On a cable-terminal machine, a round socket rides on a sliding bar and is pushed by hand towards two dies. This part fills the 4 mm between the bar's face and a flat on the socket, and ends the travel. Two M5 screws come through the bar into the socket, 7 and 21 mm from the socket's rear end. The part moves in a 16 mm high slot in a 3 mm cover plate, whose closed end is a full 8 mm radius, and it stops against that end. The socket is 51 mm long, and its front must run at least 20 mm past the point of contact to reach the dies. Expect a firm push of 200 N, in a workshop with metal scale about; 150 a year.

A small flat block is enough: S235 bar, milled, drilled and blackened. It is 4 mm thick, which fills the gap and holds the socket 1 mm clear of the 3 mm cover plate.

It is 15 mm wide, so it slides in the 16 mm slot with 0.5 mm on each side. Its square end meets the slot's round end at two corners, which carry a 200 N push without trouble.

The length settles where the socket stops. At 28 mm, starting level with the socket's rear end, it leaves 23 mm of socket to run on past the contact. A full-length block would hold the socket back from the dies.

Two 5.5 mm holes, 7 mm from each end, let the M5 screws through. The block is symmetrical, so it can't be fitted the wrong way round.

The model, in OpenSCAD:

```openscad
// Spacer stop.

$fn = 96;

clear_5 = 5.5;
pass_y = -20;
socket_flat = 16;
socket_screws = [7, 21];
stop_l = socket_screws[0] + socket_screws[1];
stop_w = 15;
stop_t = -pass_y - socket_flat;  // short, so that the socket runs up to the dies
eps = 0.01;

module stop() {
    difference() {
        translate([0, -stop_w / 2, 0])
            cube([stop_l, stop_w, stop_t]);
        for (x = socket_screws)
            translate([x, 0, -eps])
                cylinder(d = clear_5, h = stop_t + 2 * eps);
    }
}

stop();
```
